When a user pulls down the handle of a tripped breaker, this pin presses the mechanism's cradle back under its latch. It spans the handle yoke, whose two legs are 1.5 mm thick and 25.2 mm apart over their outer faces, 23.4 mm from the yoke's pivot; the holes and the cradle's edge will be made to suit its diameter. The cradle, 1.5 mm thick, slides along the middle of the pin, and a hand load of 40 N at 56.5 mm radius, acting 23 mm from the pivot at the pin, gives 98 N there. The case walls are about 31.5 mm apart, the joint is greased, and 200,000 pins a year are fitted by hand and never removed.

Bending sets the diameter, because the cradle presses at mid-span. Between the middles of the legs the span is 23.7 mm, so the moment is 98 × 23.7 / 4 = 581 N·mm. In a 3 mm pin that gives 581 / 2.65 = 219 MPa. A 2.5 mm pin would see 379 MPa, too much for a steel soft enough to rivet.

The pin is cold headed from C10C, zinc plated, and riveted once it is in place. One end has a head 4.6 mm across and 0.6 mm high. The other starts as a plain tail, 0.9 mm beyond the leg, and is set to 4 mm across and 0.5 mm high. Both stay low: the finished pin is 26.3 mm long, well inside the case walls.

The shank is plain from leg to leg, so the cradle can slide on it wherever side play puts it.

CAD program (build123d, mm):

```python
"""Reset pin."""

from math import copysign
from build123d import *

DRAFT = 0.6
PIN = 3
YOKE_T = 1.5
YOKE_X = 11.1
ADD = Mode.ADD


def prism(shape, start, end, mode=ADD, plane=Plane.XY, taper=DRAFT):
    """Extrudes a flat shape from one level to another; it narrows by the draft on the way."""
    with BuildPart(mode=Mode.PRIVATE) as feature:
        extrude(shape, end - start)
        if taper:
            draft(feature.faces().filter_by(Plane.XY, reverse=True), Plane.XY, taper if end > start else -taper)
    add(plane.offset(start) * feature.part, mode=mode)


def disc(d, centre=(0, 0)):
    with BuildSketch(mode=Mode.PRIVATE) as sketch:
        with Locations(centre):
            Circle(d / 2)
    return sketch.sketch


def pin(*steps):
    """A round piece along z, from (diameter, start, end) of each step."""
    with BuildPart() as piece:
        for d, start, end in steps:
            prism(disc(d), start, end, taper=0)
    return piece.part


HEAD_RIM, HEAD_H, PEEN_RIM, PEEN_H = 0.8, 0.6, 0.5, 0.5


def tail(d, face, riveted):
    """The end of a rivet beyond a face, as set or as headed."""
    peened = d + 2 * PEEN_RIM
    width, height = (peened, PEEN_H) if riveted else (d, PEEN_H * (peened / d) ** 2)
    return width, face, face + copysign(height, face)


riveted = True
d = PIN
half = YOKE_X + YOKE_T
riveted = riveted

result = pin((d + 2 * HEAD_RIM, half, half + HEAD_H), (d, -half, half), tail(d, -half, riveted))
```
